Stiffen the inside corner between an upright cheek plate and the level deck it is welded to. The cheek is 650 mm wide and 20 mm thick, and hangs the end of a loaded cradle from a bearing. The corner moment is up to 15.5 kN m, and the cheek alone can't take it.

Measure from the cheek's inner face, the deck's top and the cheek's centreline. Bearing screws, with heads 24 mm across and 16 mm high, stand on the cheek at 170 and 232 mm each side of the centreline; keys must reach them. The bearing's centre is 286 mm above the deck. Under the deck, a 12 mm upright web meets the cheek at 198 to 210 mm each side of the centreline. A turning table and its work come within 150 mm of the cheek near the screws, from 86 mm above the deck upward.

Two go in each corner and a machine has two corners, so we need 80 a year.

Alone, the cheek's modulus is 650 × 20² / 6 = 43,300 mm³, and 15.5 kN m would give 358 MPa. A pair of ribs moves material away from the plate, where it counts.

Each is a laser-cut piece of 12 mm S235, 105 mm wide at the deck. Two ribs and the cheek together have a second moment of about 10.5 million mm⁴ just above the weld. The rib's free edge lies 103 mm from the neutral line, so it sees about 150 MPa.

The rib is 521 mm high, which carries it past the bearing's centre, and tapers to 30 mm at the top. Where the turning table begins, 86 mm up, it is 93 mm wide and leaves 57 mm. At 12 mm thick it fits between the two rows of screw heads, right above the web, which takes its pull so that the deck isn't bent.

The inner corner is cut off by 12 mm, to clear the weld between cheek and deck.

CAD program (build123d, mm):

```python
"""Gusset: x from the cheek's inner face, y up from the deck's top, z through the thickness from one face; it stands 198 to 210 mm from the cheek's centreline."""

from build123d import *

DROP = 155
RECESS = 2
SEAT_H = 18
RACE_H = 60
RACE_STEP = 10
RING_TOP = SEAT_H + RACE_STEP + RACE_H
GAP = RING_TOP - RECESS  # deck's top to the turning table's underside
TABLE_T = 45
DECK_Z = -DROP - TABLE_T - GAP
BOX_T = 12
GUSSET_BASE, GUSSET_TIP, GUSSET_TOP = 105, 30, 235


def outline(corners, radii):
    with BuildSketch() as sketch:
        Polygon(*corners, align=None)
        for corner, radius in zip(corners, radii):
            if radius:
                fillet(sketch.vertices().sort_by_distance(corner)[0], radius)
    return sketch.sketch


height = GUSSET_TOP - DECK_Z
with BuildPart() as gusset:
    extrude(outline([(12, 0), (GUSSET_BASE, 0), (GUSSET_TIP, height), (0, height), (0, 12)], [0, 0, 3]), amount=BOX_T)

result = gusset.part
```
